This is the rear wall of a wire feeder's housing on a welding robot, exposed to spatter and dust, 200 a year. From the deck's top and the housing's centre line, seen from the front, these inlets pass it: a live Ø32 current stud at (−50, 32) and a live Ø14 wire stud at (−58, 72), in snap-in bushes for holes of Ø38 and Ø20, a Ø10 gas inlet at (−20, 22) and a Ø17 control plug at (−16, 50). The wall also ties the housing together with M4 screws 11 mm inside its outer face: into the deck at x = 8 and 60, from the roof (underside at 238) at x = ±34, from the right side (inner face at +84) at heights of 30 and 180, and from the door (−84) at 30; above 210 mm the sides slope in at 40° to a flat roof 100 wide.

The wall carries little, so 2 mm DC01 sheet is enough, laser-cut, bent and powder coated. Its job is to give every neighbour a face to screw to. It gets inward flanges at the bottom, at the top and up both sides, which also stiffen it. The sloping shoulders have none, and end 0.5 mm from the sides' slopes. A flat that stopped at the bend lines all round would fall 4 mm short of the deck, the sides and the roof wherever an edge has no flange. The longest of these slots would run 58 mm along the deck, from the door to x = −26, and let spatter and dust in. So the flat reaches to 0.5 mm from its neighbours there, with a relief slit 2 mm wide beside each end of a flange. What stays open round the edge is the 0.5 mm gap and, at the eight slits, 2 × 4 mm each. Each flange is bent with a punch no longer than the flange and its two slits, which leaves the flat beside them alone.

The flat is 160 mm wide between the side flanges' bend lines and each bend adds 4 mm, so the side flanges' outer faces land on ±84. Each flange is 18 mm deep. The screws, 11 mm in, therefore sit 7 mm from the bend, and a clinch nut of Ø7.9 lies on flat metal.

Two millimetres hold fewer than three turns of an M4 thread, so the roof, side and door holes are Ø5.4 for clinch nuts. The two bottom holes are plain, since the deck is tapped. All of these are drilled after bending, which keeps bending errors out of their positions.

The live studs get holes of Ø38 and Ø20 for their bushes. Gas and control get Ø13 and Ø20.

The part in build123d (millimetres):

```python
"""Feeder back, lying on its outer face: x runs to the right from the centre line, seen from the front, y up from the deck's top, and z into the housing."""

import math
from typing import NamedTuple
from build123d import *

class Holes(NamedTuple):
    """Like holes, from the height mouth to the height end: drill, spot, ream, tap (blind) or thread (through)."""
    plane: Plane
    points: list
    d: float
    mouth: float
    end: float
    kind: str = "drill"


class Sheet(NamedTuple):
    """A sheet piece. A flange is (start, end, [(angle, straight), ...]) on an edge of the flat face."""
    t: float
    shape: list
    cutouts: list = []
    flanges: list = []
    holes: list = []
    r: float = 0


def disc(d, u=0, v=0):
    return [(u, v, d / 2)]


def rounded(*corners):
    """The outline of a polygon (u, v, corner radius), given anticlockwise."""
    shape = []
    for before, here, after in zip(corners[-1:] + corners, corners, corners[1:] + corners[:1]):
        p = Vector(here[:2])
        a, b = (Vector(before[:2]) - p).normalized(), (Vector(after[:2]) - p).normalized()
        sine = b.cross(a).Z
        centre = p + (a + b) * here[2] / abs(sine)
        shape.append((centre.X, centre.Y, math.copysign(here[2], sine)))
    return shape


def polar(radius, angle, u=0, v=0):
    return u + radius * math.cos(math.radians(angle)), v + radius * math.sin(math.radians(angle))


def grid(us, vs):
    return [(u, v) for u in us for v in vs]


PLAN, SIDE, FRONT = Plane.XY, Plane.YZ, Plane.XZ
THREAD_PITCH = {3: 0.5, 4: 0.7, 5: 0.8, 6: 1, 8: 1.25, 10: 1.5, 12: 1.75, 16: 2}
CLEAR = {3: 3.4, 4: 4.5, 5: 5.5, 6: 6.6, 8: 9, 10: 11, 12: 13.5}
CLINCH_HOLE = 5.4
SHELF_TOP = -82
FEEDER_X = 58
FEEDER_HALF = 86
FEEDER_LONG = 170
FEEDER_HIGH = 240
ROOF_HALF, ROOF_SLOPE, FEEDER_SHEET, DECK_THICK = 50, 40, 2, 10
FEEDER_FLOOR = SHELF_TOP + DECK_THICK
EAVES = FEEDER_HIGH - (FEEDER_HALF - ROOF_HALF) * math.tan(math.radians(ROOF_SLOPE))
FEEDER_ROWS = (11 - FEEDER_LONG / 2, FEEDER_LONG / 2 - 11)  # screws in the end walls' flanges
WALL_SCREW_X = (-34, 34)
WALL_SCREW_HIGH = (30, 180)
WALL_GAP, WALL_SLIT = 0.5, 2  # from an end wall's flat to its neighbours, and the relief beside each end of a flange
WIRE_LINE, HOSE_INLET, GAS_INLET, CONTROL_INLET = (-FEEDER_X, -FEEDER_FLOOR), (-50, 32), (-20, 22), (-16, 50)  # (x, z) of the wire, and of the inlets for current, gas and control
CURRENT_STUD, WIRE_STUD, BUSH_WALL = 32, 14, 3  # what is live passes the walls in nylon bushes
SENSOR_SOCKET_AT, SENSOR_SOCKET_D = (62, 172), 16
DECK_WALL_TAPS = Holes(PLAN, grid((8, 60), FEEDER_ROWS), 4, DECK_THICK, 0, "thread")


def string(shape):
    """Where the string meets each circle of an outline: (first point, middle, last point, radius, degrees turned)."""
    normals = [math.degrees(math.atan2(b[1] - a[1], b[0] - a[0]) - math.acos((a[2] - b[2]) / math.dist(a[:2], b[:2])))
               for a, b in zip(shape, shape[1:] + shape[:1])]
    arcs = []
    for (u, v, r), arrives, leaves in zip(shape, normals[-1:] + normals, normals):
        turn = (leaves - arrives) % 360 - 360 * (r < 0)
        arcs.append((*(polar(r, arrives + turn * k, u, v) for k in (0, 0.5, 1)), r, turn))
    return arcs


def sketch(plane, shape, height=0):
    with BuildSketch(plane.offset(height)) as drawn:
        if len(shape) == 1:
            with Locations(shape[0][:2]):
                Circle(shape[0][2])
        else:
            arcs = string(shape)
            with BuildLine():
                for (first, middle, last, r, _), following in zip(arcs, arcs[1:] + arcs[:1]):
                    if r:
                        ThreePointArc(first, middle, last)
                    Line(last, following[0])
            make_face()
    return drawn.sketch


def pad(plane, shape, start, end, mode=Mode.ADD):
    """Extrudes an outline between two heights."""
    extrude(sketch(plane, shape, start), end - start, dir=plane.z_dir, mode=mode)


def turned(plane, profile, mode=Mode.ADD):
    """Revolves corners (diameter, height[, radius]) about the plane's normal."""
    corners = [(c[0] / 2, c[1], c[2] if len(c) > 2 else 0) for c in profile]
    if sum(a[0] * b[1] - a[1] * b[0] for a, b in zip(corners, corners[1:] + corners[:1])) < 0:
        corners.reverse()
    revolve(sketch(Plane(plane.origin, plane.x_dir, -plane.y_dir), rounded(*corners)), Axis(plane.origin, plane.z_dir), mode=mode)


def steps(*rows):
    """The profile of a stepped round: height, diameter, height, diameter, ..., height."""
    return [(d, h) for d, low, high in zip(rows[1::2], rows[0::2], rows[2::2]) for h in (low, high)]


def barrel(outside, inside=None, plane=PLAN, mode=Mode.ADD):
    """Revolves what lies between an outside and an inside profile; without the latter it is solid."""
    turned(plane, outside + (inside or [(0, outside[0][1]), (0, outside[-1][1])])[::-1], mode)


def seats(holes, grip=0):
    """A place at each hole, grip above its mouth, with z pointing out of the work."""
    out = math.copysign(1, holes.mouth - holes.end)
    return [holes.plane.location * Pos(u, v, holes.mouth + out * grip) * Rot(90 - 90 * out, 0, 0) for u, v in holes.points]


def pilot(holes):
    """The drill that goes before a tap or reamer: diameter, and depth to its shoulder."""
    depth = abs(holes.end - holes.mouth)
    if holes.kind == "ream":
        return round(holes.d - (0.2 if holes.d < 13 else 0.5), 1), depth + 1
    return round(holes.d - THREAD_PITCH[holes.d] + 0.01, 1), depth + 2 * THREAD_PITCH[holes.d]


def drill(*patterns):
    for holes in patterns:
        wall = steps(0, holes.d, -abs(holes.end - holes.mouth))
        with BuildPart(mode=Mode.PRIVATE) as hole:
            if holes.kind in ("tap", "ream"):
                d, depth = pilot(holes)
                turned(PLAN, [(0, 0), *wall, (d, wall[-1][1]), (d, -depth), (0, -depth - d / 2 / math.tan(math.radians(70)))])
            else:
                barrel(wall)
        add([place * hole.part for place in seats(holes)], mode=Mode.SUBTRACT)


def fold(sheet):
    """Builds a sheet piece: the flat face, its cut-outs, the flanges and the holes drilled after bending."""
    pad(PLAN, sheet.shape, 0, sheet.t)
    for start, end, bends in sheet.flanges:
        edge = Vector(start) - Vector(end)
        plane = Plane(Vector(end), Vector(0, 0, 1).cross(edge), edge)
        with BuildSketch(plane, mode=Mode.PRIVATE) as profile:
            with BuildLine():
                tips = []
                for lift in (0, sheet.t):
                    here, heading = Vector(0, lift), 0
                    for angle, straight in bends:
                        radius = sheet.r + (sheet.t - lift if angle > 0 else lift)
                        here = JernArc(here, polar(1, heading), radius, angle) @ 1
                        heading += angle
                        here = PolarLine(here, straight, heading) @ 1
                    tips.append(here)
                Line(*tips)
                Line((0, 0), (0, sheet.t))
            make_face()
        extrude(profile.sketch, edge.length, dir=edge.normalized())
    for shape in sheet.cutouts:
        pad(PLAN, shape, 0, sheet.t, Mode.SUBTRACT)
    drill(*sheet.holes)


def relief(start, end):
    """The flat's corners at a flange: it steps back to the bend line there, with a slit beside each end."""
    along = (Vector(end) - Vector(start)).normalized()
    slit, out = along * WALL_SLIT, along.cross(Vector(0, 0, 1)) * (2 * FEEDER_SHEET - WALL_GAP)
    a, b = Vector(start) - slit, Vector(end) + slit
    return [(p.X, p.Y, 0) for p in (a + out, a, b, b + out)]


def feeder_wall(cutouts, foot, spans):
    """An end wall; the flange at its foot stands over that span of its width, and the one on its right over those spans of its height."""
    t = FEEDER_SHEET
    half, low, top = FEEDER_HALF - 3 * t, 2 * t, FEEDER_HIGH - 3 * t
    edges = [((foot[0], low), (foot[1], low)), *[((half, a), (half, b)) for a, b in spans], ((44, top), (-44, top)), ((-half, 200), (-half, 22))]
    below, *right, above, left = [relief(*edge) for edge in edges]
    side, roof = FEEDER_HALF - t - WALL_GAP, FEEDER_HIGH - t - WALL_GAP
    # The shoulders keep the same gap to the sides' slopes, and their lower corners are rounded to clear the sides' bends
    return Sheet(t, rounded((-side, WALL_GAP, 0), *below, (side, WALL_GAP, 0), *sum(right, []), (side, EAVES - 1.2, 1.5), (ROOF_HALF - 0.9, roof, 0),
                            *above, (0.9 - ROOF_HALF, roof, 0), (-side, EAVES - 1.2, 1.5), *left),
                 cutouts, [(*edge, [(90, 14)]) for edge in edges], r=t)


def end_wall(front):
    """The feeder's front or rear wall; the front one is seen from behind."""
    way, inset, t = -1 if front else 1, FEEDER_LONG / 2 - FEEDER_ROWS[1], FEEDER_SHEET
    current, wire = CURRENT_STUD + 2 * BUSH_WALL, WIRE_STUD + 2 * BUSH_WALL
    if front:
        wall = feeder_wall([disc(d, -x, z) for d, (x, z) in ((current, WIRE_LINE), (SENSOR_SOCKET_D + 0.4, SENSOR_SOCKET_AT))], (-72, 26), [(20, 46), (98, 200)])
    else:
        wall = feeder_wall([disc(wire, *WIRE_LINE), disc(current, *HOSE_INLET), disc(13, *GAS_INLET), disc(20, *CONTROL_INLET)], (-26, 72), [(22, 200)])
    holes = [Holes(FRONT, [(way * x, inset) for x, _ in DECK_WALL_TAPS.points[::2]], CLEAR[4], 0, -t),
             Holes(FRONT, grid(WALL_SCREW_X, (inset,)), CLINCH_HOLE, t - FEEDER_HIGH, 2 * t - FEEDER_HIGH),
             Holes(SIDE, grid(WALL_SCREW_HIGH, (inset,)), CLINCH_HOLE, way * (FEEDER_HALF - t), way * (FEEDER_HALF - 2 * t)),
             Holes(SIDE, grid(WALL_SCREW_HIGH[:1], (inset,)), CLINCH_HOLE, way * (t - FEEDER_HALF), way * (2 * t - FEEDER_HALF))]
    return wall._replace(holes=holes)


sheet = end_wall(False)

with BuildPart() as part:
    fold(sheet)

result = part.part
```
